We need 12,000 a year of the ring that guides air round a 75 mm propeller and guards it in knocks. The tip gap must be at least 1 mm, and each ring may weigh 15 g.

Take the rotor axis and the top plate's upper face as datum. The ring hangs in that plate, which is 2 mm thick with an 81.5 mm bore and a 95 mm rim. The bottom plate's upper face is 27 mm below, with a 79 mm bore. Between the plates, foam with an 80.3 mm bore grips the ring.

Two M2.5 button-head screws, heads 4.7 mm across and 1.4 mm high, come down 44 mm from the axis, 60° either side of the outward line. They pull 160 N each. Opposite that line, three motor leads run inward along the bottom plate and need a way 6 mm wide and 2.5 mm high.

The next rotor axis is 98.3 mm away. The ring must lift off with the leads still connected.

Knocks call for a tough plastic, and 12,000 a year pays for a mould, so this is injection-moulded polycarbonate with a straight pull.

The bore is 78 mm at the foot and widens upward at 0.6° of draft, which leaves at least 1.5 mm at the blade tip. A 1.15 mm wall gives about 11 cm³, or 13 g; at 2 mm it would be near 22 g.

The inlet curves out at 5 mm radius into a rolled lip, 93 mm across and hollow beneath. Solid bosses fill the hollow only at the screws. The heads sit in recesses on 1.5 mm of plastic, below the crown. There 160 N on 11.6 mm² is 14 MPa. Small ears reach 0.4 mm past the lip and leave 1.5 mm round each hole.

The foot ends 0.4 mm above the bottom plate, so the lip seats first. Its outer edge is chamfered to enter the foam. The lead way is a notch open at the foot, so the duct lifts straight off.

The model, in build123d:

```python
"""Duct. Its origin lies on the rotor's axis, in the face on which the lip rests."""

from math import cos, radians, sin, sqrt, tan
from build123d import *

SPOKES = 3  # the two screws and the lead way lie evenly round the axis
RIM_ANGLES = (-180 / SPOKES, 180 / SPOKES)
RIM_R = 44  # in the middle of the top plate's ring
RIM_HOLE = 2.7
POST_L = 25  # the gap between the plates
TOP_T = 2
CORNER_R = 1.2  # at the top of the lead way
BORE = 78
WALL = 1.15
DRAFT = 0.6
FOOT_GAP = 0.4  # so that the lip seats first
FOOT_LEAD = 0.3
DUCT_DROP = POST_L + TOP_T - FOOT_GAP  # from the lip's seat to the foot
LIP_D = 93
LIP_H = 3.8
INLET_R = 5
SEAT_H = 1.5  # under a screw's head
SEAT_D = 6
SEAT_HOLE = RIM_HOLE
SEAT_R = 0.25
EAR_D = 5.8  # carries a seat a little past the lip's edge, for a wall round its hole
BOSS_W = 7.7  # fills the lip's hollow under a seat
BOSS_R = 0.3
SEAT_DRAFT = 2
LEAD_WAY_W = 6  # for a motor's three leads, opposite the outward line
LEAD_WAY_H = 2.5
LEAD_WAY_DRAFT = 5


def polar(r, angle):
    return Vector(r * cos(radians(angle)), r * sin(radians(angle)))


def nearest(sketch, points):
    return [sketch.vertices().sort_by_distance((x, y, 0))[0] for x, y in points]


def duct_face(inset):
    """The air side of the duct's section (inset 0), or the face that far behind it: a taper, the inlet's bell, the rolled edge and a skirt.

    Gives the points at the foot, the bell's start, the crown, the roll's end and the seat, and the two radii."""
    slope = tan(radians(DRAFT))
    bell_z = LIP_H - INLET_R
    crown_r = BORE / 2 + (DUCT_DROP + bell_z) * slope + INLET_R / cos(radians(DRAFT))
    roll_r = LIP_D / 2 - crown_r
    bell = Vector(crown_r, bell_z) + polar(INLET_R - inset, 180 - DRAFT)
    roll = Vector(crown_r, LIP_H - roll_r) + polar(roll_r - inset, 0)
    foot = Vector(bell.X - (bell.Y + DUCT_DROP) * slope, -DUCT_DROP)
    return foot, bell, Vector(crown_r, LIP_H - inset), roll, Vector(roll.X, 0), INLET_R - inset, roll_r - inset


def duct_section(filled=False):
    """The wall's section in (radius, height) from the lip's seat; filled: with the hollow under the lip closed."""
    with BuildSketch() as section:
        with BuildLine():
            ends = []
            for inset in (0, WALL):
                foot, bell, crown, roll, seat, bell_r, roll_r = duct_face(inset)
                Line(foot, bell)
                RadiusArc(bell, crown, bell_r)
                RadiusArc(crown, roll, roll_r)
                Line(roll, seat)
                ends.append((foot, seat))
            for air, back in zip(*ends):
                Line(air, back)
        make_face()
        chamfer(nearest(section, [(foot.X, foot.Y)]), FOOT_LEAD)
        if filled:
            with BuildLine():
                foot, bell, crown, roll, seat, bell_r, roll_r = duct_face(WALL / 2)
                inner = Vector(crown.X - sqrt(bell_r**2 - (LIP_H - INLET_R) ** 2), 0)
                RadiusArc(inner, crown, bell_r)
                RadiusArc(crown, roll, roll_r)
                Polyline(roll, seat, inner)
            make_face()
    return section.sketch


def lead_way(height):
    """The section of the way for a motor's leads, standing on y = 0."""
    with BuildSketch() as way:
        Trapezoid(LEAD_WAY_W, height, 90 - LEAD_WAY_DRAFT, align=(Align.CENTER, Align.MIN))
        fillet(way.vertices().group_by(Axis.Y)[-1], CORNER_R)
    return way.sketch


def screw_seats():
    """The two recesses in the lip that take the screws' heads, open to the outside."""
    with BuildPart() as seats:
        with BuildSketch(Plane.XY.offset(SEAT_H)):
            with Locations([Location(polar(RIM_R + SEAT_D / 2, a), a) for a in RIM_ANGLES]):
                SlotCenterToCenter(SEAT_D, SEAT_D)
        extrude(amount=LIP_H, taper=-SEAT_DRAFT)
        fillet(seats.edges().group_by(Axis.Z)[0], SEAT_R)
    return seats.part


def screw_ears():
    with BuildPart() as ears:
        with BuildSketch():
            with Locations([polar(RIM_R, a) for a in RIM_ANGLES]):
                Circle(EAR_D / 2)
        extrude(amount=SEAT_H, taper=SEAT_DRAFT)
    return ears.part


screws = [polar(RIM_R, a) for a in RIM_ANGLES]
with BuildPart() as duct:
    with BuildSketch(Plane.XZ):
        add(duct_section(filled=True))
    revolve(axis=Axis.Z)
    with BuildSketch():
        with Locations([Location(polar(RIM_R, a), a) for a in RIM_ANGLES]):
            Rectangle(2 * SEAT_D, BOSS_W)
    extrude(amount=2 * LIP_H, taper=-DRAFT, mode=Mode.INTERSECT)
    with BuildSketch(Plane.XZ):
        add(duct_section())
    revolve(axis=Axis.Z)
    flanks = duct.faces().sort_by(SortBy.AREA)[: 2 * len(screws)]
    fillet(flanks.edges().filter_by(lambda e: e.center().Z > BOSS_R / 2), BOSS_R)
    add(screw_seats(), mode=Mode.SUBTRACT)
    add(screw_ears())
    with Locations(screws):
        Hole(SEAT_HOLE / 2)
    with BuildSketch(Plane.YZ):
        with Locations((0, -DUCT_DROP)):
            add(lead_way(LEAD_WAY_H - FOOT_GAP))
    extrude(amount=-LIP_D, mode=Mode.SUBTRACT)

result = duct.part
```
